Welding current must not pass from a torch's metal mount into the robot that carries it, and this part keeps the two apart while holding them in line. On the robot's side is a metal puck, 74 mm across, with a 36 mm bore and a 6 mm pin that stands out 5 mm, 28 mm from the axis at 0°. On the torch's side is an 84 mm metal disc with a 35.94 mm spigot, 3 mm high, and a like pin at 90°; four M5 screws, insulated from that disc, clamp the stack on a 60 mm circle at 67°, 113°, 247° and 293°. The joint passes up to 54 N m amid spatter; 4,000 are made a year.

It has to insulate, and stay flat under four tightened M5 screws. A thermoplastic would creep and let them go slack, so I use phenolic laminate, which also stands the heat near a torch. It comes as sheet and can't be moulded to this shape, so it is turned, drilled and reamed.

The body is 84 mm across, flush with the torch's disc, and 10 mm thick. A 35.94 mm spigot enters the puck's bore, and a 36 mm recess, 4 mm deep, takes the disc's spigot. That leaves 9 mm of laminate in the middle.

The pins are the likely short circuit. Their holes are blind, 5.5 mm deep, and lie a quarter turn apart. In line they would meet, as two of 5.5 mm exceed 10 mm; apart, each has 4.5 mm of laminate beyond it. They are 6.02 mm wide, so the stack comes apart again.

The model, in FreeCAD:

```python
"""Spacer disc."""

import math
import FreeCAD as App
import Part
from FreeCAD import Vector

BEARING_FIT = 0.02
BOND = 0.06
LEAD_IN = 0.5
CLEAR = {3: 3.4, 4: 4.5, 5: 5.5, 6: 6.6, 8: 8.5, 10: 11}
TOOL_PIN = 6
PUCK_BORE = 36
DISC_D = 84
INSULATOR_THICK = 10
DISC_CIRCLE = 60
DISC_ANGLES = (67, 113, 247, 293)
DISC_PIN_AT = 28
DOWEL_LONG = 12
DOWEL_DEEP = 7
UP = Vector(0, 0, 1)
DOWN = Vector(0, 0, -1)


def broken(points):
    """A closed outline in which a corner (r, z, c) is chamfered by c."""
    out = []
    for k, p in enumerate(points):
        if len(p) == 2 or not p[2]:
            out.append(p[:2])
            continue
        for q in (points[k - 1], points[(k + 1) % len(points)]):
            part = p[2] / math.dist(p[:2], q[:2])
            out.append((p[0] + (q[0] - p[0]) * part, p[1] + (q[1] - p[1]) * part))
    return out


def outline(points):
    corners = [Vector(r, 0, z) for r, z in broken(points)]
    return Part.Face(Part.makePolygon(corners + corners[:1]))


def around(r, angles, z=0):
    return [Vector(r * math.cos(math.radians(a)), r * math.sin(math.radians(a)), z) for a in angles]


def hole(d, depth, at, direction=DOWN):
    return Part.makeCylinder(d / 2, depth, at, direction)


DISC_PILOT = (PUCK_BORE - BOND) / 2
DOWEL_ROOM = DOWEL_LONG - DOWEL_DEEP + 0.5
INSULATOR_PROFILE = [(0, -3), (DISC_PILOT, -3, LEAD_IN), (DISC_PILOT, 0), (DISC_D / 2, 0, 1), (DISC_D / 2, INSULATOR_THICK, 1), (PUCK_BORE / 2, INSULATOR_THICK, LEAD_IN), (PUCK_BORE / 2, INSULATOR_THICK - 4), (0, INSULATOR_THICK - 4)]

part = outline(INSULATOR_PROFILE).revolve(Vector(0, 0, 0), UP, 360)
holes = [hole(CLEAR[5], INSULATOR_THICK, at) for at in around(DISC_CIRCLE / 2, DISC_ANGLES, INSULATOR_THICK)]
# blind and a quarter turn apart, so the two pins don't bridge it
holes.append(hole(TOOL_PIN + BEARING_FIT, DOWEL_ROOM, Vector(DISC_PIN_AT, 0, 0), UP))
holes.append(hole(TOOL_PIN + BEARING_FIT, DOWEL_ROOM, Vector(0, DISC_PIN_AT, INSULATOR_THICK)))

result = part.cut(holes)
Part.show(result)
```
